This rail is the spine of a pod's armrest. Datum: x from the pod's middle, y back from the side panels' front edge, z from the floor.

- It lies on two steel posts with tops at z 865, y 50 to 75 and 228 to 253, and ends at a rear post's face, y 555.
- Side panels lie at x 282 and 332. The outer one has inward studs, 49.5 long with 8.5 mm flanges, at y 62.5, 138 and 402, z 877.5.
- Arm covers sit on top at z 890, with M4 threads at x 307, y 177 and 432, and x 295 and 319, y 91 and, on the left arm only, y 24.
- A backrest bar meets the inner side at y 501 to 526. It brings a 100 Nm moment about x.
- On the right arm only, a 3 mm lead passes down at x 307, y 91, and a 35 mm square steel tube stands on top at y 1 to 36.

A rising rider presses down with 785 N. 120 a year, one design.

Posts, panels and covers leave a space 50 mm wide and 25 mm high, so I use S235 tube of that section, 554 mm long, welded to its posts. A 1.5 mm wall is enough. The backrest's 100 Nm gives at most 65 MPa at the section through the rear cover screw, and the rising rider gives 37 MPa there.

The covers are screwed from below. Each M4 screw has a 4.5 mm hole in the top wall and a 9 mm hole in the bottom one for head and key. The side panel's studs pass through 12.5 mm holes in both side walls, so their screws don't crush the tube. A 7 mm hole down through both walls takes the lead in a grommet.

Every hole is laid out evenly about the tube's middle line. The same piece therefore serves left and right, and each side leaves a few holes unused.

The part in build123d (millimetres):

```python
"""Arm rail, drawn in its place on the left. y runs from the pod's nose: the brief's y = 0 is y = 598 here. x and z are the brief's."""

import math
from build123d import *

REAR = (0, 1, 0)
DOWN = (0, 0, -1)
SIDES = (1, -1)  # left, right
HALF = 335
TAIL = 1235
TAIL_R = 82
SKIN = 3
PANEL = 2
BULKHEAD = 824
BAY_TOP = 605
FLANK_FRONT = 598
CORNER_Y = TAIL - TAIL_R
WIDE = 50
TUBE = 25
TUBE_WALL = 2
TUBE_R = 3
HEAVY_WALL = 3
THIN_WALL = 1.5  # of this rail
STUD_HOLE = 12.5
POST_X = HALF - SKIN - WIDE / 2
MID_Y = BULKHEAD + PANEL
POST_Y = MID_Y + TUBE / 2
ARM_POST_Y = 660.5
SEAT_Z = BAY_TOP + PANEL + TUBE / 2
ARM_Z = 877.5
TRAY_RAIL_Z = 412.5
SEAT_ARM_Y = (FLANK_FRONT + MID_Y) / 2
ARM_DECK = ARM_Z + TUBE / 2
ARM_RAIL_Y, NOSE_SCREW_Y = FLANK_FRONT + 1, (689, 622)


def seats(points, way):
    """Places for screws and sensors: z points out along way."""
    return [Plane(origin=p, z_dir=way).location for p in points]


def on_side(side, points, x):
    """Places at (y, z) on a face x from the middle, looking outward."""
    return seats([(side * x, y, z) for y, z in points], (side, 0, 0))


FLANK_FIXINGS = [(ARM_POST_Y, ARM_Z), (736, ARM_Z), (1000, ARM_Z), (ARM_POST_Y, 844), (ARM_POST_Y, 700), (SEAT_ARM_Y, SEAT_Z), (1110, SEAT_Z),
                 (POST_Y, 195), (POST_Y, 463), (1075, TRAY_RAIL_Z)]
NOSE_CAP_SCREWS = {s: seats([(s * POST_X + dx, y, ARM_DECK - THIN_WALL) for y in NOSE_SCREW_Y[:1 + (s > 0)] for dx in (-12, 12)], DOWN) for s in SIDES}
CAP_SCREWS = {s: seats([(s * POST_X, y, ARM_DECK - THIN_WALL) for y in (775, 1030)], DOWN) for s in SIDES}
BUTTON_WAYS, BUTTON_WAY_D = seats([(s * POST_X, NOSE_SCREW_Y[0], ARM_Z - TUBE / 2) for s in SIDES], DOWN), 7
CUT = Mode.SUBTRACT


def outline(points, radius=0):
    """A sketch through corners (u, v) or (u, v, radius)."""
    corners, spans = [Vector(p[0], p[1]) for p in points], []
    for k, (p, at) in enumerate(zip(points, corners)):
        r, back, on = p[2] if len(p) > 2 else radius, (corners[k - 1] - at).normalized(), (corners[(k + 1) % len(points)] - at).normalized()
        half = math.radians(back.get_angle(on)) / 2
        spans.append((at + back * (r / math.tan(half)), at + (back + on).normalized() * (r / math.sin(half) - r), at + on * (r / math.tan(half))) if r else (at,))
    edges = []
    for span, following in zip(spans, spans[1:] + spans[:1]):
        edges += [Edge.make_three_point_arc(*span)] if len(span) == 3 else []
        edges += [Edge.make_line(span[-1], following[0])] if (span[-1] - following[0]).length > 1e-5 else []
    return Face(Wire(edges))


def oblong(u, v, w, h, radius=0):
    return outline([(u + a * w / 2, v + b * h / 2) for a, b in ((-1, -1), (1, -1), (1, 1), (-1, 1))], radius)


def along_y(sketch, y0, y1, mode=Mode.ADD):
    """Extrudes a sketch in (x, z)."""
    extrude(Plane.XZ.offset(-y0) * sketch, amount=y1 - y0, dir=REAR, mode=mode)


def bore(places, d, depth, start=-0.5, mode=CUT):
    """A round hole under each place, from start down to depth."""
    add([Solid.make_cylinder(d / 2, depth - start, Plane(p * Pos(0, 0, -depth))) for p in places], mode=mode)


def tube_radius(wall):
    return TUBE_R + wall - TUBE_WALL


def tube_section(w, h, wall):
    return oblong(0, 0, w, h, tube_radius(wall)) - oblong(0, 0, w - 2 * wall, h - 2 * wall, tube_radius(wall) - wall)


def long_tube(x, y0, y1, z, wide, high, wall=TUBE_WALL):
    along_y(Pos(x, z) * tube_section(wide, high, wall), y0, y1)


def flank_holes(*numbers):
    """Through both walls of a left-hand tube, for the flank's studs, which keep their screws from crushing it.
    They are drilled from one jig on the welded frame, and leave 2.7 mm all round a stud's shank, 2 mm round its flange."""
    bore(on_side(1, [FLANK_FIXINGS[k] for k in numbers], HALF), STUD_HOLE, SKIN + WIDE + 1)


def sunk_screw_holes(screws, depth, d=4.5, head=9):
    """A screw's hole in the far wall, and one for its head and key in the near wall."""
    bore(screws, d, HEAVY_WALL + 0.5)
    bore(screws, head, -1, -depth)


with BuildPart() as p:
    long_tube(POST_X, ARM_RAIL_Y, CORNER_Y, ARM_Z, WIDE, TUBE, THIN_WALL)
    flank_holes(0, 1, 2)
    sunk_screw_holes(NOSE_CAP_SCREWS[1] + CAP_SCREWS[1], TUBE)
    bore(BUTTON_WAYS[:1], BUTTON_WAY_D, TUBE + 1)

result = p.part
```
